Depth is read by a transducer on the front of an underwater vehicle. This part holds it on a hatch and leads it water from a calm spot ahead.

Datum: the centre of the hatch's front face. The hatch is 110 mm in diameter.

- The hatch has three M4 threads on a 96 mm circle, at 30°, 150° and 270°.
- A plug head, 30 mm across and 6 mm high, stands at the centre of the hatch.
- The transducer has an M12 × 1.5 stud 12 mm long and a body 24 mm across and 62 mm long. It must stand upright with its lead at the top.
- A hose nipple with an M8 stud, 8 mm long, points ahead on the axis.
- An M6 × 16 button-head screw goes into the part's outboard side, 63 mm from the hatch.
- Inboard, a fixed arm stands 66 mm from the axis.
- The sea is on all sides, to 457 m; the part seals nothing.
- It comes off whenever the plug is opened.
- 25 a year.

With equal pressure all round, the pod needs no strength against depth. I turn it from HDPE rod, which doesn't corrode and weighs almost nothing in water.

It is shaped like a spool. The foot is 110 mm across and 8 mm thick, with three 4.5 mm holes, and the neck is 84 mm, which leaves room for screw heads beside it. The front disc is 120 mm, so 6 mm remain to the arm. Between foot and disc there are 47 mm for bringing the screws in from the side. A recess of 32 × 7 mm clears the plug head.

The transducer's 30 mm seat is milled into the neck, 27 mm from the hatch. Its tapped hole reaches a 6 mm passage on the axis, which runs forward to the nipple's M8 thread. The disc's rim also has an M6 hole.

The part in CadQuery (millimetres):

```python
"""Sensor pod. From the centre of the hatch's front face, z runs ahead, y up and x inboard; angles count from x toward y."""

import math
import cadquery as cq


def sin(degrees):
    return math.sin(math.radians(degrees))


def cos(degrees):
    return math.cos(math.radians(degrees))


CAP_D = 110
VENT_HEAD = 30
POD_D, POD_NECK, POD_L, POD_DISC, POD_SENSOR_Z, POD_SEAT, POD_SEAT_D = 120, 84, 77, 22, 27, 18, 30
POD_FOOT, POD_PCD, POD_ANGLES = 8, 96, (30, 150, 270)  # the pod seals nothing: it is screwed to the sea side of the hatch, over the plug
# tapped holes: diameter, depth, pitch
POD_SENSOR_HOLE = (12, 14, 1.5)  # M12 x 1.5, EN 60423
POD_NIPPLE_HOLE = (8, 10, 1.25)
POD_RIM_HOLE = (6, 18, 1)
# plain holes: diameter
POD_PASSAGE = 6
POD_FOOT_HOLES = 4.5


def tapped_hole(d, depth, pitch):
    """A blind tapped hole to cut, with its mouth at the origin and facing up z."""
    drill = round(d - pitch + 0.01, 1)
    drilled = depth + 3 * pitch
    return (
        cq.Workplane("XZ")
        .polyline([
            (0, 0),
            (d / 2, 0),
            (d / 2, -depth),
            (drill / 2, -depth),
            (drill / 2, -drilled),
            (0, -drilled - 0.3 * drill),
        ])
        .close()
        .revolve(360, (0, 0), (0, 1))
    )


VENT_HEAD_T = 6
POD_RECESS = (VENT_HEAD + 2, VENT_HEAD_T + 1)

pod = (
    cq.Workplane("XZ")
    .moveTo(0, 0)
    .lineTo(CAP_D / 2 - 1, 0)
    .lineTo(CAP_D / 2, 1)
    .lineTo(CAP_D / 2, POD_FOOT)
    .lineTo(POD_NECK / 2, POD_FOOT)
    .lineTo(POD_NECK / 2, POD_L - POD_DISC)
    .lineTo(POD_D / 2 - 1, POD_L - POD_DISC)
    .lineTo(POD_D / 2, POD_L - POD_DISC + 1)
    .lineTo(POD_D / 2, POD_L - 6)
    .tangentArcPoint((POD_D / 2 - 6, POD_L), relative=False)
    .lineTo(0, POD_L)
    .close()
    .revolve(360, (0, 0), (0, 1))
)

recess = cq.Workplane("XY").circle(POD_RECESS[0] / 2).extrude(POD_RECESS[1])
seat = cq.Workplane("XZ", origin=(0, POD_SEAT, POD_SENSOR_Z)).circle(POD_SEAT_D / 2).extrude(-POD_NECK)
sensor_hole = (
    tapped_hole(*POD_SENSOR_HOLE)
    .rotate((0, 0, 0), (1, 0, 0), -90)
    .translate((0, POD_SEAT, POD_SENSOR_Z))
)
nipple_hole = tapped_hole(*POD_NIPPLE_HOLE).translate((0, 0, POD_L))
passage = cq.Workplane("XY", origin=(0, 0, POD_SENSOR_Z)).circle(POD_PASSAGE / 2).extrude(POD_L - POD_SENSOR_Z)
rim_hole = (
    tapped_hole(*POD_RIM_HOLE)
    .rotate((0, 0, 0), (0, 1, 0), -90)
    .translate((-POD_D / 2, 0, POD_L - POD_DISC + 8))
)
foot_holes = (
    cq.Workplane("XY")
    .pushPoints([(POD_PCD / 2 * cos(a), POD_PCD / 2 * sin(a)) for a in POD_ANGLES])
    .circle(POD_FOOT_HOLES / 2)
    .extrude(POD_FOOT)
)

result = (
    pod.cut(recess)
    .cut(seat)
    .cut(sensor_hole)
    .cut(nipple_hole)
    .cut(passage)
    .cut(rim_hole)
    .cut(foot_holes)
)
```
